Design the piece that splits one nitrogen line into four, for the flowmeters of a dry cabinet. It sits on the sheet floor of the cabinet's base.

Datum: the floor's top, midway between two M4 nuts fixed under it at x ±12.5 mm; y points rearward.

- Supply: a G1/4 push-in fitting from the rear, at x 0, 39.5 mm above the floor.
- Meters: four G1/8 push-in fittings at the same height, two facing left and two right, at y ±20 mm.
- Every fitting has a 17 mm hexagon with an O-ring under it. Threads are 8 mm long on the G1/4 and 6 mm on the G1/8. The tubes have a 6.35 mm bore.

Screws go in from above; the other gas parts there use M4 × 30 cap screws. Pressure is 2 bar, or 6 bar if the regulator fails. We build 60 cabinets a year.

Five ports on one level suit a block with straight drillings. It is sawn from 38.1 × 50.8 mm bar in 6061-T6, then drilled, tapped and anodised; 60 a year wouldn't repay a casting.

An 8 mm header runs in from the rear at 39.5 mm height. Its area is 50 mm² against 32 mm² in the tube, so the tube throttles more. It stops 76 mm deep, just past the front branches, and the closed end needs no plug.

The block is 50.8 mm high, which leaves 11.3 mm above the port axes. A 17 mm hexagon reaches 9.8 mm at its corners, so every O-ring has a full face.

Two screws pass between the branches. Counterbores 25.4 mm deep leave 25.4 mm under the heads, so the M4 × 30 screws reach through the floor's nuts.

At 6 bar the thinnest wall over the G1/4 thread sees 0.6 × 6.6 / 4.7 = 0.8 MPa.

CAD program (FreeCAD, mm):

```python
"""Supply manifold."""

import FreeCAD as App
import Part
from FreeCAD import Vector

X = Vector(1, 0, 0)
Y = Vector(0, 1, 0)
T = 1.21
TUBE = 25.4
HALF = TUBE / 2
FOOT_H = 50
LOW_Z = FOOT_H + HALF
METER_PORTS = 139.7
G8 = 9.73
G8_DRILL = 8.8
G8_DEEP = 10
G4 = 13.16
G4_DRILL = 11.8
G4_DEEP = 15.5
PLATE_Z = LOW_Z + HALF + T  # top of the base floor
METER_Z = 186
SUPPLY_Z = METER_Z - METER_PORTS / 2
BLOCK = (90, 38.1, 25.4)
MANIFOLD = (38.1, 100, 50.8)
BRANCHES = (-20, 20)
MANIFOLD_SCREWS = (-12.5, 12.5)
HEADER_Z, HEADER_D, HEADER_L, MAIN_BORE_L, COUNTERBORE_D = SUPPLY_Z - PLATE_Z, 8, 76, 19, 8

width, length, height = MANIFOLD
manifold = Part.makeBox(width, length, height, Vector(-width / 2, -length / 2, 0))

# Main port and header, bored from the +Y end
inlet = Vector(0, length / 2, HEADER_Z)
holes = [
    Part.makeCylinder(G4 / 2, G4_DEEP, inlet, -Y),
    Part.makeCylinder(G4_DRILL / 2, MAIN_BORE_L, inlet, -Y),
    Part.makeCylinder(HEADER_D / 2, HEADER_L, inlet, -Y),
]

# Branches, drilled right across and tapped at both sides
for y in BRANCHES:
    left = Vector(-width / 2, y, HEADER_Z)
    right = Vector(width / 2, y, HEADER_Z)
    holes.append(Part.makeCylinder(G8_DRILL / 2, width, left, X))
    holes.append(Part.makeCylinder(G8 / 2, G8_DEEP, left, X))
    holes.append(Part.makeCylinder(G8 / 2, G8_DEEP, right, -X))

# Counterbored screw holes
for x in MANIFOLD_SCREWS:
    holes.append(Part.makeCylinder(2.25, height, Vector(x, 0, 0)))
    holes.append(Part.makeCylinder(COUNTERBORE_D / 2, height - BLOCK[2], Vector(x, 0, BLOCK[2])))

for hole in holes:
    manifold = manifold.cut(hole)

result = manifold.removeSplitter()
Part.show(result)
```
